- The pivot on which a drone's arm folds by hand.
- Datum: the middle of the hinge, along the pin.
- Two fixed ears lie from 12.4 to 16.9 mm on either side; two moving ears from 7.5 to 12 mm. All have reamed 8 mm holes. These are sizes at the pin's axis: the fixed ears' outer faces have 1.2° of draft, and the ears thicken toward the arm.
- In flight a separate lock carries the arm. Unlocked, the arm's weight puts a couple of 8 N m across the pin, and a knock three times that.
- It must not work loose, nor squeeze the ears together, and a dealer must be able to take it out.
- Room: 6 mm beyond the fixed ears at each end.
- Farm sprays and washing; 2,400 a year.

Corrosion would seize this joint, so the pin is turned from 303 stainless, which also machines freely.

The shank is 7.94 mm, a running fit in the 8 mm holes. At one end is a head 13 mm across and 3 thick, with two milled flats. The other end is tapped M5, 11 mm deep, for a screw and washer. The ears measure 33.8 mm over all and the shank 34.2, so a tightened screw clamps its washer on the pin and leaves the ears 0.4 mm of freedom at the pin's axis. Their draft takes (6.5 + 5) × tan 1.2° = 0.24 mm of that under the rims of head and washer, so 0.16 mm is left, and the ears are still not squeezed.

The flats are 10 mm across, for a spanner that holds the pin while its screw is turned. A plain round head offers no hold: the pin turns in its running fit along with the screw, which can then be neither tightened nor undone properly. At the flats the head still reaches 1 mm past the edge of the 8 mm hole.

For a knock of 24 N m, the moving ears' middles are 19.5 mm apart and the fixed ones' 29.3. Each fixed ear pushes with 24,000 / 29.3 = 820 N, 4.9 mm from its neighbour: 4.0 N m. Where the thread hollows it the pin has 41 mm³, so it sees 98 MPa, well under its yield. A 0.4 mm chamfer leads it in.

The part in CadQuery (millimetres):

```python
"""Hinge pin. The origin is on its axis, under the head, 17.1 mm from the hinge's middle; the shank runs toward -Z."""

import math
import cadquery as cq

PIN_D = 8
EAR_T = 4.5
ROOT_EAR = 12.4
PITCH = {5: 0.8}

PIN_REACH = ROOT_EAR + EAR_T
PIN_L, PIN_HEAD = 2 * PIN_REACH + 0.4, (13, 3)
PIN_FLATS = 10      # across the head's two flats: a spanner holds the pin while its screw is turned
HOLE_D, HOLE_DEPTH, HOLE_TAP = 5, 14, 11      # tap: length of thread

r = PIN_D / 2 - 0.03
pin = (
    cq.Workplane("XZ")
    .polyline([
        (0, -PIN_L),
        (r - 0.4, -PIN_L),
        (r, -PIN_L + 0.4),
        (r, 0),
        (PIN_HEAD[0] / 2, 0),
        (PIN_HEAD[0] / 2, PIN_HEAD[1] - 0.6),
        (PIN_HEAD[0] / 2 - 0.6, PIN_HEAD[1]),
        (0, PIN_HEAD[1]),
    ])
    .close()
    .revolve(360, (0, 0), (0, 1))
    # the shank is slimmer, so this cuts only the head
    .intersect(cq.Workplane("XY").box(PIN_FLATS, PIN_HEAD[0] + 1, 3 * PIN_L))
)

core = (HOLE_D - PITCH[HOLE_D]) / 2
tapped_hole = (
    cq.Workplane("XZ", origin=(0, 0, -PIN_L))
    .polyline([
        (0, 0),
        (HOLE_D / 2, 0),
        (HOLE_D / 2, HOLE_TAP),
        (core, HOLE_TAP),
        (core, HOLE_DEPTH),
        (0, HOLE_DEPTH + core / math.tan(math.radians(59))),
    ])
    .close()
    .revolve(360, (0, 0), (0, 1))
)

result = pin.cut(tapped_hole)
```
